This is the body of a robot vacuum's lift-out bin for dust and water, 300,000 a year. Datum: floor under the robot's middle; y rearward.

- Bay: x ±96, y −42 to 48, floor z 13. Ahead of y 0 a shelf fills it; its top falls rearward at 15° and is at z 51 where y is −15.
- Dirt enters through the shelf: x ±32, y −24.5 to −9.5. A soft seal round this port stands 1.6 above the shelf. A loose rubber flap, 0.6 thick, must hang over this inlet inside.
- Filter, 74 × 24 × 12 with a flange 2.5 wide, in the rear at x −12, z 43. The duct's seal presses round it from behind.
- Water valve, 7 mm, at (62, 31), over a socket that reaches z 22.5.
- A magnet, 6 × 3, at x 87.5, z 21, facing rearward.
- A cover is joined on top at z 67.5; its dust door latches at the rear, x −25, z 61. A rib under the cover reaches down to z 59.9 at y −29, x ±26.

Hold 250 ml dust, 120 ml water, 0.55 kg in all. Owners should see the levels.

Owners should see the levels and will drop the bin now and then, so it is injection moulded in clear PC with 2.2 mm walls. One slide at the rear forms the filter's window and the door's catch.

A divider at x 34 parts dust from water. The side section is about 2,500 mm². The dust room is 125 wide and holds about 295 ml after the filter; the tank is 57 wide and holds about 130 ml. Draft thins the divider from 2.8 at its foot to 1.7 on top.

The rear wall leans by 5 degrees. The box comes down free of the duct's seal and presses on it only at the end, like a wedge. The filter's flange lies in a recess there, so nothing catches the seal.

The floor follows the shelf in front, 1.3 above it, which squeezes the port's seal by 0.3, and steps up to z 24 over the water socket. Three pegs beside the inlet locate the flap, and the cover's rib, 0.15 above them, keeps it on. A small cradle under the step takes the magnet.

The model, in CadQuery:

```python
"""Box. Dust on the robot's right of the divider, toward -x; water on its left."""

import math
import cadquery as cq

WALL, DRAFT = 2.5, 0.6
GLUE_PLAY = 0.1  # on each side of what is glued in
BOTTOM = 10
FLOOR = BOTTOM + 3
ROLLER_Y = -32
MOUTH = (-30, 30, 9.5, 20.5)  # about the roller's axis
WELL = (-96.5, 96.5, -77.5, -3.8)
SHELF_Y = -15
SHELF_Z = 48.5
SHELF_SLOPE = 15
BOX_SENSOR = (87.5, 50.8, 21)
TANK_OUTLET = (62, 31)
FAN = (-12, 94)
BOX, BOX_TOP, BOX_WALL, DIVIDER_X, BOX_STEP = (-95, 95, -41, 44.5), 67.5, 2.2, 34, (52, 21, 24)
BOX_LEAN = 5
DIVIDER = 2.8
FILTER_W = 74
FILTER_Z = (31, 55)
FILTER_FLANGE = (2.5, 0.8)
BOX_LATCH = (-25, 45.4)
BOX_LATCH_W = 12
BOX_CATCH = 61
FLAP = (-32, 32, -34, -8)
FLAP_PEG_X = (-22, 0, 22)
FLAP_PEG_Y = -29
FLAP_PEG = 3


def slope(angle):
    return math.tan(math.radians(angle))


def grown(box, by):
    return box[0] - by, box[1] + by, box[2] - by, box[3] + by


def block(x0, x1, y0, y1, z0, z1, r=0, taper=DRAFT, on="XY"):
    """A rectangle at z0, drawn to z1; it narrows on the way."""
    outline = cq.Sketch().rect(x1 - x0, y1 - y0)
    if r:
        outline = outline.vertices().fillet(r)
    return (
        cq.Workplane(on)
        .workplane(offset=z0)
        .center((x0 + x1) / 2, (y0 + y1) / 2)
        .placeSketch(outline)
        .extrude(z1 - z0, taper=taper)
    )


def hump(back, lift):
    """What lies under the shelf and ahead of the well's rear wall."""
    lean, fall = slope(DRAFT), slope(SHELF_SLOPE)
    y0, y1, top = -90, WELL[3] + back, SHELF_Z + lift
    edge_z = (top - (y1 + BOTTOM * lean - SHELF_Y) * fall) / (1 - lean * fall)
    edge_y = y1 - (edge_z - BOTTOM) * lean
    return (
        cq.Workplane("YZ")
        .polyline([(y0, BOTTOM), (y1, BOTTOM), (edge_y, edge_z), (y0, top + (SHELF_Y - y0) * fall)])
        .close()
        .extrude(120, both=True)
    )


PORT = (MOUTH[0] - 2, MOUTH[1] + 2, ROLLER_Y + MOUTH[2] - 2, ROLLER_Y + MOUTH[3] + 2)
FILTER_MIDDLE = sum(FILTER_Z) / 2
BOX_BACK = cq.Plane(
    origin=(FAN[0], BOX[3] - (BOX_TOP - FILTER_MIDDLE) * slope(BOX_LEAN), FILTER_MIDDLE),
    xDir=(1, 0, 0),
    normal=(0, -1, slope(BOX_LEAN)),
)  # on the rear wall; z points into the box
BOX_FLOOR = WALL + 1.3  # over the shelf's underside
BOX_MAGNET_Y = 37.4
FLAP_PEG_TOP = SHELF_Z + BOX_FLOOR + BOX_WALL + (SHELF_Y - FLAP_PEG_Y) * slope(SHELF_SLOPE) + 1.5
FILTER_BOX = (-FILTER_W / 2, FILTER_W / 2, FILTER_Z[0] - FILTER_MIDDLE, FILTER_Z[1] - FILTER_MIDDLE)


def box_body(by):
    """The box's outside, or its inside so far within."""
    (x, y, z), (x0, x1, y0, _) = BOX_STEP, grown(BOX, -by)
    behind = cq.Workplane(BOX_BACK).workplane(offset=by).rect(300, 300).extrude(-60)
    return (
        block(x0, x1, y0, 60, BOX_TOP, FLOOR + by)
        .cut(behind)
        .edges()
        .filter(lambda edge: abs(edge.tangentAt(0).z) > 0.9)
        .fillet(4.5 - by)
        .cut(hump(WALL + 0.8 + by, BOX_FLOOR + by))
        .cut(block(x - by, 120, y - by, 70, FLOOR, z + by, 2 + by))  # clears the tank's socket
    )


(x, y), step, (flange, deep) = BOX_LATCH, BOX_STEP[2], FILTER_FLANGE
divider = block(DIVIDER_X - DIVIDER / 2, DIVIDER_X + DIVIDER / 2, -60, 60, FLOOR, BOX_TOP)
box = box_body(0).cut(box_body(BOX_WALL).cut(divider))

# Seat of the valve, and cradle of the magnet
box = box.union(
    cq.Workplane("XY", origin=(*TANK_OUTLET, step + BOX_WALL)).circle(10.6 / 2).extrude(5 - BOX_WALL, taper=DRAFT)
)
box = box.cut(cq.Workplane("XY", origin=(*TANK_OUTLET, step)).circle(7 / 2 + GLUE_PLAY).extrude(5))
box = box.union(
    block(BOX_SENSOR[0] - 4.3, BOX_SENSOR[0] + 4.3, BOX_MAGNET_Y - 1.8, BOX_MAGNET_Y + 2.4, step, step - 6.2)
)
box = box.cut(
    block(BOX_SENSOR[0] - 3.15, BOX_SENSOR[0] + 3.15, BOX_MAGNET_Y - 0.07, BOX_MAGNET_Y + 5, step - 6.2, step)
)

# Inlet, with the pegs of its flap
box = box.cut(block(FLAP[0] + 2.2, FLAP[1] - 2.2, *grown(PORT, -1)[2:], SHELF_Z + 10, SHELF_Z, 2))
box = box.union(
    cq.Workplane("XY", origin=(0, 0, FLAP_PEG_TOP - 2.5))
    .pushPoints([(u, FLAP_PEG_Y) for u in FLAP_PEG_X])
    .circle(FLAP_PEG / 2)
    .extrude(2.5)
)

# Window, with a recess in which the filter's flange lies flush; catch of the lid
box = box.cut(block(*grown(FILTER_BOX, flange + 0.45), -1, deep, 3.4, taper=8, on=BOX_BACK))
box = box.cut(block(*grown(FILTER_BOX, 0.35), 0, BOX_WALL + 0.4, 2.3, taper=7, on=BOX_BACK))
box = box.union(
    cq.Workplane("YZ", origin=(x - BOX_LATCH_W / 2, 0, 0))
    .polyline(
        [
            (y - 3, BOX_CATCH),
            (y - 0.2, BOX_CATCH + 0.03),
            (y - 0.2, BOX_CATCH + 1.2),
            (y - 1.9, BOX_CATCH + 3.6),
            (y - 3, BOX_CATCH + 3.6),
        ]
    )
    .close()
    .extrude(BOX_LATCH_W)
)

result = box
```
